Please design the part that spaces 18 tapered rollers in a truck wheel bearing and holds them on the inner ring when there is no cup. Heights count from the ring's back face.

The rollers' axes lie at 11.20° to the bearing axis and meet on it at height 254.23 mm. Each roller tapers from 15.8 to 14.1 mm over 27.1 mm; its large end starts 251.04 mm from the meeting point and bulges 0.16 mm. The cup is a 13° cone from the same point. The ring is 89 mm across up to 7 mm, and 75 mm at its front rib, which ends at 36.7 mm. Touch neither cup nor ring, and stay below 43 mm.

The ring goes in last, front rib first, and the rollers' small ends must then tip out 0.95 mm. Afterwards no roller may lift more than 0.5 mm while this part is centred. No wheel load reaches this part. It turns at 350 rpm in grease or gear oil, -54 to 110 °C. Yearly need: 200,000.

The rollers must tip out once and never again, so the part has to change shape at assembly. Soft DC01 sheet, 2.3 mm thick, can be drawn, pierced and then bent shut.

The wall is a 12.5° cone, 111.4 mm across at its rim, which runs outside the roller axes and over 1.6 mm inside the cup. At the small end it turns in to a flange with an 82 mm opening, 3.5 mm clear of the ring's rib, so that oil can enter.

Windows 14 to 12.2 mm wide are narrower than the rollers and cut square to them, with 0.3 mm at each end. Bevels of 25° on the bars leave 0.12 mm of play, so with the cage centred a roller lifts only 0.12 / sin 25° = 0.28 mm.

The open form has its bars bowed out 1.3 mm at a height of 32 mm. Its windows are punched 0.3 mm wider on each side, which coining and closing take up.

The model, in CadQuery:

```python
"""Cage. The closed cage."""

from math import asin, cos, degrees, radians, sin, sqrt, tan
import cadquery as cq

ROLLERS = 18
OVER_ROLLERS = 113  # diameter over the large ends
CREST_Z = 9.5  # height of that diameter
CUP_ANGLE = radians(13)
ROLLER_D = 15.8
ROLLER_L = 27.1
SHEET = 2.3  # 13 gauge
CAGE_D = 111.4
CAGE_ANGLE = radians(12.5)
CAGE_BOTTOM, CAGE_TOP = 4.4, 38.3
CAGE_OPENING = 82
BEND_R = 1.4
WINDOW_LARGE, WINDOW_SMALL = 14, 12.2
WINDOW_R = 0.9
END_PLAY = 0.3  # from each end of a roller to its window
BEVEL = radians(25)  # on the inner edges of the bars
BAR_PLAY = 0.12  # from a roller to each bevel, set by the closing die's stop
SLANT = OVER_ROLLERS / 2 / sin(CUP_ANGLE)
APEX_Z = CREST_Z + SLANT * cos(CUP_ANGLE)
TAPER = asin(ROLLER_D / 2 / SLANT)
TILT = CUP_ANGLE - TAPER
END_R = 0.8 * SLANT  # sphere of the large end
END_CENTRE = sqrt(END_R**2 - (ROLLER_D / 2) ** 2)
WINDOW_ENDS = END_CENTRE - END_R - END_PLAY, ROLLER_L + END_PLAY  # along the roller
PITCH = 360 / ROLLERS


def roller_r(z):
    """Radius of a roller so far from its large end."""
    return ROLLER_D / 2 - z * tan(TAPER)


def cage_r(z, depth=0):
    """Radius of the cage's cone at the height z, so deep under its outside."""
    return CAGE_D / 2 - (z - CAGE_BOTTOM) * tan(CAGE_ANGLE) - depth / cos(CAGE_ANGLE)


def wall(depth):
    """Rim and bend of the cage's wall, so deep under its outside."""
    return [(cage_r(CAGE_BOTTOM, depth), CAGE_BOTTOM), (cage_r(CAGE_TOP - depth, depth), CAGE_TOP - depth)]


def window(widths=(WINDOW_LARGE, WINDOW_SMALL)):
    """A sketch (across, along its roller) of a window with these widths at its ends."""
    side = [(width / 2, end) for width, end in zip(widths, WINDOW_ENDS)]
    corners = side + [(-y, z) for y, z in side[::-1]]
    return cq.Sketch().polygon(corners + corners[:1]).vertices().fillet(WINDOW_R).reset()


def between_bevels(x):
    """Widths at a window's ends between the two bevels that flank a roller, so far outside its axis."""
    return [2 * (roller_r(end) + BAR_PLAY - x * sin(BEVEL)) / cos(BEVEL) for end in WINDOW_ENDS]


outside, inside = wall(0), wall(SHEET)
section = (
    cq.Sketch()
    .polygon([*outside, (CAGE_OPENING / 2, CAGE_TOP), (CAGE_OPENING / 2, CAGE_TOP - SHEET), *inside[::-1], outside[0]])
    .vertices(cq.selectors.NearestToPointSelector((*outside[1], 0)))
    .fillet(BEND_R + SHEET)
    .reset()
    .vertices(cq.selectors.NearestToPointSelector((*inside[1], 0)))
    .fillet(BEND_R)
    .reset()
)
cage = cq.Workplane("XZ").placeSketch(section).revolve(360, (0, 0, 0), (0, 1, 0))

# about its roller, so that the window's ends lie flat against the roller's
pocket = (
    cq.Workplane("YZ")
    .placeSketch(
        window(between_bevels(0)),
        window(between_bevels(ROLLER_D / 2)).moved(cq.Location((0, 0, ROLLER_D / 2))),
    )
    .loft(ruled=True)
    .union(cq.Workplane("YZ").placeSketch(window()).extrude(ROLLER_D / 2))
    .translate((0, 0, -SLANT * cos(TAPER)))
    .rotate((0, 0, 0), (0, 1, 0), -degrees(TILT))
    .translate((0, 0, APEX_Z))
)
for k in range(ROLLERS):
    cage = cage.cut(pocket.rotate((0, 0, 0), (0, 0, 1), k * PITCH - 90))

result = cage
```
